The front screws of a mower's outer cover lie too far apart to reach the narrow housing below. A part must bridge the difference.

- Below: two posts with M5 threaded inserts, 22 mm either side of the centre line, with flat tops 13 mm across.
- Above: the cover's two stainless M5 × 8 screws, 72 mm either side of the centre line. They pass through 3 mm of plastic, whose flat underside lies 5 mm above the post tops. Over the posts themselves the cover is higher, about 17 mm above their tops, which leaves room for screw heads.
- Each outer screw pulls or presses with up to 100 N when the mower is carried.
- The cover comes off for service each season, from above, with one hex key and no loose nuts.
- Rain gets under the cover.
- One per mower, 2,000 a year.

A flat bar fills the 5 mm between posts and cover, so it needs no bends or spacers. It measures 160 × 20 mm with 6 mm corners and is laser-cut from 304 stainless.

The outer holes are tapped M5. The cover's screws then use the full 5 mm of thread, six turns, and steel threads stand yearly removal better than aluminium ones would, provided they are greased: the screws are stainless too, and a dry pair can gall and seize. Their threads therefore get anti-seize paste at assembly and again at each service. The inner holes are 5.5 mm clearance for the screws into the posts.

Each end overhangs its post by 50 mm, so 100 N bends the bar with 5 N·m. At the inner hole, 14.5 mm of width remains, which gives 83 MPa against a yield of about 205 MPa. Stainless needs no coating, which the tapped holes would have broken anyway.

The part in build123d (millimetres):

```python
"""Cover bar."""

from functools import cache
from build123d import *

CUT = Mode.SUBTRACT
SIDES = (1, -1)  # left, right
RECESSES = [(s * 72, y, z) for y, z in ((-303, 232), (59, 246)) for s in SIDES]  # floor of each screw recess
COVER_BAR_T, COVER_BAR_X = 5, 22
COVER_BAR_SIZE = (2 * RECESSES[0][0] + 16, 20)


@cache
def make_cover_bar():
    """Carries the outer cover's two front screws, which lie outside the narrow housing below."""
    with BuildPart() as p:
        with BuildSketch():
            RectangleRounded(*COVER_BAR_SIZE, 6)
            for d, x in ((5, RECESSES[0][0]), (5.5, COVER_BAR_X)):
                with GridLocations(2 * x, 0, 2, 1):
                    Circle(d / 2, mode=CUT)
        extrude(amount=COVER_BAR_T)
    return p.part


result = make_cover_bar()
```
